- Upper half of a collar that hangs a spray boom on a drone's arm. 4,000 a year.
- Datum: the arm's axis, X along the arm, Y to the boom's side, in mm.
- The collar sits on a metal band, 39 across, between two flanges 44.4 apart.
- Two of an aircraft's four booms are turned by hand through half a turn on this band, so the collar must never grip it. The others stay put.
- The lower half meets this one in the horizontal plane through the axis. Its flat face covers X ±22, Y -33 to 54. It carries the boom's tube at Y 23.
- Three 4.2 mm tapping screws come up through it at (-13, -27), (13, -27) and (0, 45), and reach 12.2 above the joint.
- Boom and fittings weigh about 0.2 kg.
- Rotor blades sweep overhead; keep below 70.
- Chemical mist and sun.

The collar must be firm on its other half but free on the band. So the halves close face to face, and the bore stays at 39.2 mm however hard the screws are driven. At 44 mm long it also has 0.2 mm at each flange.

It is moulded in glass-filled nylon, which holds tapping screws without inserts and stands the mist. The parting follows the joint, and every hollow opens straight down or up, so the mould needs no slides.

The screws need 12 mm of grip, but the ears are only 3.75 mm thick. On the short side two square bosses rise to 13 mm, each tied to the collar by a 2.4 mm rib. The long ear becomes a box 14 mm high with 2.6 mm walls and a round boss for the third screw. The box makes it stiff where the boom's tube hangs, without a thick lump of nylon.

The pilot holes taper from 3.7 to 3.35 mm and run right through.

The model, in FreeCAD:

```python
"""Upper collar."""

from math import radians, tan

import FreeCAD as App
import Part
from FreeCAD import Vector

COLLAR_LENGTH, COLLAR_D, COLLAR_EAR = 44, 45, 3.75
COLLAR_EARS = (-33, 54)
BAND_D = 39
BAND_PLAY = 0.2
COLLAR_SCREWS = [(-13, -27), (13, -27), (0, 45)]
COLLAR_DIMPLES = [(-11, 27), (11, 27)]


def rounded(x0, x1, y0, y1, z, r):
    """A rectangular outline with round corners, anticlockwise."""
    centres = [(x1 - r, y1 - r), (x0 + r, y1 - r), (x0 + r, y0 + r), (x1 - r, y0 + r)]
    arcs = [Part.makeCircle(r, Vector(x, y, z), Vector(0, 0, 1), 90 * k, 90 * k + 90) for k, (x, y) in enumerate(centres)]
    edges = []
    for a, b in zip(arcs, arcs[1:] + arcs[:1]):
        edges += [a, Part.makeLine(a.valueAt(a.LastParameter), b.valueAt(b.FirstParameter))]
    return Part.Wire(edges)


def drafted(x0, x1, y0, y1, z0, z1, draft, level=None, grow=0, corner=0):
    """A prism that has this rectangle at the height `level` and widens upward by the draft."""
    levels = [(z, grow + (z - (z0 if level is None else level)) * tan(radians(draft))) for z in (z0, z1)]
    if corner:
        sections = [rounded(x0 - out, x1 + out, y0 - out, y1 + out, z, corner + out) for z, out in levels]
        return Part.makeLoft(sections, True, True)
    low, high = ([Vector(x0 - out, y0 - out, z), Vector(x1 + out, y0 - out, z),
                  Vector(x1 + out, y1 + out, z), Vector(x0 - out, y1 + out, z)] for z, out in levels)
    sides = [[low[k - 1], low[k], high[k], high[k - 1]] for k in range(4)]
    faces = [Part.Face(Part.makePolygon(outline + outline[:1])) for outline in (low[::-1], *sides, high)]
    return Part.makeSolid(Part.Shell(faces))


def rod(d, start, end, end_d=None):
    """A cylinder or cone between two points."""
    start, end = Vector(*start), Vector(*end)
    axis = end - start
    if end_d and end_d != d:
        return Part.makeCone(d / 2, end_d / 2, axis.Length, start, axis)
    return Part.makeCylinder(d / 2, axis.Length, start, axis)


def block(x0, x1, y0, y1, z0, z1):
    return Part.makeBox(x1 - x0, y1 - y0, z1 - z0, Vector(x0, y0, z0))


def collar_half():
    """Half a collar round the arm with its flat ears, above the joint."""
    half = rod(COLLAR_D, (-30, 0, 0), (30, 0, 0)).fuse(block(-30, 30, -60, 60, -COLLAR_EAR, COLLAR_EAR)).removeSplitter()
    plan = drafted(-COLLAR_LENGTH / 2, COLLAR_LENGTH / 2, *COLLAR_EARS, 0, 40, -1, corner=6)
    return half.common(plan).removeSplitter()


def band_room():
    return rod(BAND_D + BAND_PLAY, (-30, 0, 0), (30, 0, 0))


def collar_box(wall=0):
    return drafted(-19, 19, 10, COLLAR_EARS[1] - 0.5, -int(bool(wall)), 14 - wall, -2, 0, -wall, 6)


def upper_collar_room():
    pilots = [rod(3.7, (x, y, 0), (x, y, 15), 3.35) for x, y in COLLAR_SCREWS]
    room = collar_box(2.6).cut(rod(8.4, (*COLLAR_SCREWS[2], -1), (*COLLAR_SCREWS[2], 14), 9))
    return [room, *pilots]


posts = [drafted(x - 4.6, x + 4.6, y - 4.6, y + 4.6, 2, 13, -1.5, corner=1.5) for x, y in COLLAR_SCREWS[:2]]
ribs = [drafted(x - 1.2, x + 1.2, y + 3, -17, 2, 12.5, -1.5) for x, y in COLLAR_SCREWS[:2]]
dimples = [rod(7.6, (x, y, 13.2), (x, y, 14), 8) for x, y in COLLAR_DIMPLES]

collar = collar_half().fuse(collar_box()).removeSplitter()
collar = collar.multiFuse(posts + ribs).removeSplitter()
for room in [*dimples, band_room(), *upper_collar_room()]:
    collar = collar.cut(room)

result = collar.removeSplitter()
Part.show(result)
```
